Please design the wall between an oven's cool control column and the bay that holds its hot chambers and pump. Measure x from the cabinet's left side, y back from its front, z from the ground.

The floor's top is at z 121.5, the roof's underside at z 1748.5. In front, the wall meets a flange with its face at x 161.5, reaching back to y 22. Behind, it meets the back of an upright, at y 530 and x 190 to 220. A beam runs fore and aft under that upright and on past it, at z 129.5 to 169.5.

An electrical plate of about 5 kg hangs on the column side from M5 studs at y 146 and 474, z 430 and 790. An earth stud sits at y 262, z 340. Cables cross at y 232, z 215, and at y 116, z 884 and 1540. Wire bundles need tying at 41 points on the wall and its rear. Yearly need: 300.

A wall that carries 5 kg and some wiring can be thin: 1 mm DC01, turret-punched, folded once and powder-coated.

The wiring decides the process. Cable ties need 41 holding points, which as separate holders would be 41 x 300 = 12 300 parts a year to fix. Instead the punch lances bridges from the sheet itself, 18 mm long and 5 mm wide, standing 3 mm proud.

The front edge starts at y 6 and laps the flange by 16 mm for spot welds. The rear edge is folded 39.5 mm toward the upright and laps its back by 11 mm. This fold also stiffens the tall sheet and carries nine of the bridges. A notch of 13 x 50 mm in its foot clears the beam by 2 mm.

Five 5 mm holes take pressed-in studs. Three 14 mm holes take grommets, so that no cable rubs on a cut edge.

The model, in build123d:

```python
"""Partition."""

from build123d import *

HEIGHT = 1750
BASE = 120  # underside, the castors' height
T = 1.5
THIN = 1
R = 2 * T  # outside radius of a bend in the main gauge
DECK = BASE + T
COLUMN = 160
DOOR_X = 533  # middle of doors, chambers and pump cover
TUBE = 30
BASE_TUBE = 40
PAD = 8
FRAME_X = (DOOR_X - 328, DOOR_X + 328)
FRAME_Y = (T + PAD + TUBE / 2, 515)
FRAME_BACK = FRAME_Y[1] + TUBE / 2
SILL = DECK + PAD  # underside of the base ring
SILL_TOP = SILL + BASE_TUBE
LEVELS = (774, 1430)  # middles of the lower and the upper chamber
DOOR_SWITCH_AT = (-356, 110)
PARTITION_X = COLUMN + T
PLATE_AT = (310, 610)
PLATE_STUDS = [(i * 164, j * 180) for i in (-1, 1) for j in (-1, 1)]
EARTH_STUD_AT = (262, 340)  # y, z on the partition
PARTITION_STUDS = [*[(PLATE_AT[0] - x, PLATE_AT[1] + y) for x, y in PLATE_STUDS], EARTH_STUD_AT]
BRIDGE = (18, 5, 3)  # length, width, height
PRINTER_Y, MAINS_Y, SIGNAL_Y, REAR_TRUNK_X = 50, 95, 190, 182
PRINTER_TIES, MAINS_TIES, SIGNAL_TIES = range(640, 1121, 120), (560, 760, 900, 1032, 1164, 1296), (915, 1005, 1098, 1215, 1330, 1435, 1496)
REAR_TIES = (400, 535, 668, 812, 940, 1068, 1196, 1324, 1468)
CROSS_Z, CROSS_TIES = (860, 1365), (500, 370, 260)  # signal wires on their way forward
FIELD_TIES, CORD_TIES, PUMP_TIE = [(405, 310), (490, 310)], [(505, 215), (375, 215), (290, 288)], (232, 290)
PUMP_CABLE_AT, GROMMET_HOLE = (232, 215), 14
DOOR_GROMMETS, DOOR_TIES = ([(y, z + DOOR_SWITCH_AT[1]) for z in LEVELS] for y in (116, 142))  # for the door switches' leads
GROMMETS = [PUMP_CABLE_AT, *DOOR_GROMMETS]
X, Y, Z = (1, 0, 0), (0, 1, 0), (0, 0, 1)
LEFT = (-1, 0, 0)
CUT = Mode.SUBTRACT


def block(x0, x1, y0, y1, z0, z1, mode=Mode.ADD):
    with Locations(((x0 + x1) / 2, (y0 + y1) / 2, (z0 + z1) / 2)):
        Box(abs(x1 - x0), abs(y1 - y0), abs(z1 - z0), mode=mode)


def across(axis, level):
    """The sketch plane square to an axis. Its coordinates are y, z across X; x, z across Y; x, y across Z."""
    return {X: Plane.YZ.offset(level), Y: Plane.XZ.offset(-level), Z: Plane.XY.offset(level)}[axis]


def rounds(d, start, end, places=((0, 0),), axis=Z, mode=Mode.ADD):
    with BuildSketch(across(axis, start)) as circles:
        with Locations(*places):
            Circle(d / 2)
    extrude(circles.sketch, end - start, dir=axis, mode=mode)


def holes(d, start, end, places=((0, 0),), axis=Z):
    rounds(d, start, end, places, axis, CUT)


def prism(points, start, end, axis=Z, r=0, mode=Mode.ADD):
    with BuildSketch(across(axis, start)) as outline:
        Polygon(*points, align=None)
        if r:
            fillet(outline.vertices(), r)
    extrude(outline.sketch, end - start, dir=axis, mode=mode)


def folded(points, start, end, axis, t=T, r=None):
    """Sheet folded along an axis. The points follow one face; the metal lies to their left."""
    r, face = r or t, [Vector(p) for p in points]
    ways = [(b - a).normalized() for a, b in zip(face, face[1:])]
    lefts = [Vector(-w.Y, w.X) for w in ways]
    other = [p + (a + b) * (t / (1 + a.dot(b))) for p, a, b in zip(face, [lefts[0], *lefts], [*lefts, lefts[-1]])]
    with BuildSketch(across(axis, start)) as section:
        Polygon(*face, *other[::-1], align=None)
        for k in range(1, len(face) - 1):
            radii = (r + t, r) if ways[k - 1].cross(ways[k]).Z > 0 else (r, r + t)
            for corner, radius in zip((face[k], other[k]), radii):
                fillet(section.vertices().sort_by_distance(corner)[0], radius)
    extrude(section.sketch, end - start, dir=axis)


def at(point, z_way=Z, x_way=None):
    """A place: the piece's origin at the point, its z and x along the ways given."""
    return Location(Plane(point, x_dir=x_way or (Y if z_way in (X, LEFT) else X), z_dir=z_way))


def tie_bridge():
    """The strap of a lanced bridge; the sheet's face is z = 0."""
    half, width, rise = BRIDGE[0] / 2, BRIDGE[1], BRIDGE[2]
    arch = [(-half, 0), (rise - half, rise), (half - rise, rise), (half, 0)]
    with BuildPart() as strap:
        prism([*arch, *[(x, z - THIN) for x, z in arch[::-1]]], -width / 2, width / 2, Y)
    return strap.part


UPRIGHT_BRIDGES = [*[(y, z) for y, levels in ((PRINTER_Y, PRINTER_TIES), (MAINS_Y, MAINS_TIES), (SIGNAL_Y, SIGNAL_TIES)) for z in levels], PUMP_TIE, CORD_TIES[-1]]
LEVEL_BRIDGES = [*[(y, z) for z in CROSS_Z for y in CROSS_TIES], *FIELD_TIES, *CORD_TIES[:-1], *DOOR_TIES]
PARTITION_EDGE, PARTITION_BACK = FRAME_X[0] - 4, FRAME_BACK + THIN
PARTITION_NOTCH = (FRAME_X[0] - TUBE / 2 - 2, SILL_TOP + 2)  # over the side beam

strap = tie_bridge()
with BuildPart() as partition:
    folded([(PARTITION_EDGE, PARTITION_BACK), (PARTITION_X, PARTITION_BACK), (PARTITION_X, 2 * R)], DECK, HEIGHT - T, Z, THIN)
    block(PARTITION_NOTCH[0], PARTITION_EDGE, FRAME_BACK, PARTITION_BACK, DECK, PARTITION_NOTCH[1], CUT)
    holes(5, PARTITION_X, PARTITION_X + THIN, PARTITION_STUDS, X)
    holes(GROMMET_HOLE, PARTITION_X, PARTITION_X + THIN, GROMMETS, X)
    with Locations(*[at((PARTITION_X, y, z), LEFT, Z) for y, z in UPRIGHT_BRIDGES], *[at((PARTITION_X, y, z), LEFT) for y, z in LEVEL_BRIDGES],
                   *[at((REAR_TRUNK_X, PARTITION_BACK, z), Y, Z) for z in REAR_TIES]):
        Box(*BRIDGE[:2], 2 * THIN, mode=CUT)
        add(strap)

result = partition.part
```
